Pairs of these rollers pull wire through a cutting machine and measure its length by their turns, to ±0.5 mm on a 100 mm piece, for years. Each sits on a 10 mm shaft; taking the wire's centre line as datum, the shaft ends 9 mm in front of it, has a flat 14.5 mm behind it, 4.5 mm from the axis, and comes out of a front plate 38 mm behind it. The paired axes are 24.5 mm apart at the smallest gap of 0.5 mm, and one roller turns beside a wall 13 mm from its axis; a pair presses the wire with up to 104 N, pulls up to 80 N and reverses at up to 10 turns a second, in dry workshops, and with four in a machine we need 2,000 a year.

Axes 24.5 mm apart with a 0.5 mm gap call for rollers of 24 mm, which pass the wall with at least 1 mm to spare. One turn feeds π × 24 = 75.4 mm.

The diameter is the machine's measure. If it wears by 0.1 mm, a 100 mm piece comes out 100 × 0.1 / 24 = 0.4 mm short, nearly the whole tolerance. So I case harden the track, in 16MnCr5, and grind the bore so that it runs true. A fine knurl gives the grip for an 80 N pull.

The track is 20 mm wide, centred on the wire. Behind it a 22 mm hub carries the M4 set screw, so no hole breaks the knurl. The hub is smaller than the track and stays clear of its partner. It is left soft, which keeps the thread tough.

Being round, it is turned from bar and knurled on the lathe.

The model, in CadQuery:

```python
"""Feed roller. Finely knurled where the wire runs. Knurls are drawn plain.
z = 0 is the front face, 10 mm in front of the wire's centre line; z runs back towards the front plate"""

import cadquery as cq

LEAD_IN = 0.3
CHAMFER = 0.5
ROLLER_D, ROLLER_W, ROLLER_HUB_D, ROLLER_L = 24, 20, 22, 29
SHAFT_D = 10
ROLLER_SCREW_Z = 24.5

part = (
    cq.Workplane("XZ")
    .polyline([
        (0, 0),
        (ROLLER_D / 2 - CHAMFER, 0),
        (ROLLER_D / 2, CHAMFER),
        (ROLLER_D / 2, ROLLER_W),
        (ROLLER_HUB_D / 2, ROLLER_W + 1),
        (ROLLER_HUB_D / 2, ROLLER_L - CHAMFER),
        (ROLLER_HUB_D / 2 - CHAMFER, ROLLER_L),
        (0, ROLLER_L),
    ])
    .close()
    .revolve(360, (0, 0, 0), (0, 1, 0))
)

# Bored through, with a lead-in at each end
part = part.faces(">Z").workplane(origin=(0, 0, ROLLER_L)).hole(SHAFT_D)
part = part.edges("%CIRCLE").edges(cq.selectors.RadiusNthSelector(0)).chamfer(LEAD_IN)

# Screw hole, through one side of the hub
screw_hole = cq.Workplane("YZ").center(0, ROLLER_SCREW_Z).circle(4 / 2).extrude(ROLLER_D)
result = part.cut(screw_hole)
```
